- Protects three motor leads where they leave the sawn end of a drone's hollow arm.
- Arm: octagonal aluminium tube, 25 mm across the outer flats, 1.5 mm wall, with a square-cut end.
- Leads: 3 mm in diameter each, with plugs 5 mm in diameter that must pass one after another.
- At the arm's outer end, flat plates lie directly on the tube's top and bottom faces and run past its end, so nothing may stand out beyond those faces.
- There is no pull on the part, only constant vibration and chafing, at up to 40 °C outdoors.
- 400 a year, one for each end of four arms.

At 400 a year a moulding tool isn't worth buying for so small a piece, so the bush is printed in PA12. The nylon is also softer than the tube's edge and kind to the leads' insulation.

A spigot 21.6 mm across flats enters the tube's 22 mm bore with 0.2 mm play a side, which leaves room for glue. It is 4 mm long. A flange 1 mm thick covers the sawn edge. At 24.6 mm across flats it stays 0.2 mm inside the tube's outer faces, so the plates above and below still lie flat.

The wall is 1 mm, which leaves an octagonal opening of 19.6 mm for leads and plugs. The spigot's 2 mm corner radii clear the tube's inner corners.

CAD program (CadQuery, mm):

```python
"""Arm bush."""

import math

import cadquery as cq

ARM_AF, ARM_WALL, ARM_EDGE_R = 25, 1.5, 2
BUSH_L, BUSH_WALL, BUSH_PLAY = 4, 1, 0.4


def octagon(across_flats, edge_r, bottom, top):
    return (
        cq.Workplane("XY", origin=(0, 0, bottom))
        .polygon(8, across_flats / math.cos(math.pi / 8))
        .extrude(top - bottom)
        .edges("|Z")
        .fillet(edge_r)
        .rotate((0, 0, 0), (0, 0, 1), 22.5)
    )


spigot = ARM_AF - 2 * ARM_WALL - BUSH_PLAY
flange = octagon(ARM_AF - BUSH_PLAY, ARM_EDGE_R, 0, BUSH_WALL)
outside = octagon(spigot, ARM_EDGE_R, -BUSH_L, 0)
bore = octagon(spigot - 2 * BUSH_WALL, ARM_EDGE_R, -BUSH_L, BUSH_L)

result = flange.union(outside).cut(bore)
```
